To make one face of a show wheel look bolted together, eight dummy bolt heads stand on it in a ring. Each is located by a 5 mm through hole in an ABS face plate 3.2 mm thick, and four of the holes have another plate directly behind. The holes lie 128 or 136 mm from the wheel's centre; a decorative ring ends at 115.5 mm and an armour ring begins at 161 mm. The heads must be readable from a few metres and carry no load beyond a brush of the hand. Indoors, eight a year.

The closest neighbour leaves 12.5 mm from the hole's centre, so a 20 mm head fits with 2.5 mm to spare and is large enough to be seen across a room.

It is an ABS print, since it is glued to an ABS plate with solvent. I print it head down with the peg on top. That sets the shape: a raised collar 12.8 mm across comes first, then a cone that widens at 45° to the 20 mm base. A 45° slope prints without supports.

The collar has a recess 7.2 mm across and 4.6 mm deep. It throws the shadow that makes the piece read as a socket-head bolt, and its floor is a short bridge.

One 4.8 mm peg is enough, because a round head has no wrong angle. At 3 mm long it stays short of the plate behind, so the head sits flat.

CAD program (build123d, mm):

```python
"""Mock bolt."""

from build123d import *

STUD_D = 4.8
PEG_H = 3
LEAD = 0.4  # lead-in chamfer
DOWN = (Align.CENTER, Align.CENTER, Align.MAX)


def half_section(points):
    """The outline (radius, height) of a round piece."""
    with BuildSketch(Plane.XZ) as section:
        with BuildLine():
            Polyline(*points, close=True)
        make_face()
    return section.sketch


def add_pegs(places, z=0, length=PEG_H, d=STUD_D):
    """Locating pegs under a piece, with a lead-in."""
    with Locations(*[(x, y, z) for x, y in places]):
        Cylinder(d / 2, length - LEAD, align=DOWN)
    with Locations(*[(x, y, z - length + LEAD) for x, y in places]):
        Cone(d / 2 - LEAD, d / 2, LEAD, align=DOWN)


section = half_section([(0, 0), (10, 0), (10, 2), (6.4, 5.6), (6.4, 9.6), (3.6, 9.6), (3.6, 5), (0, 5)])
with BuildPart() as part:
    revolve(section, Axis.Z)
    add_pegs([(0, 0)])

result = part.part
```
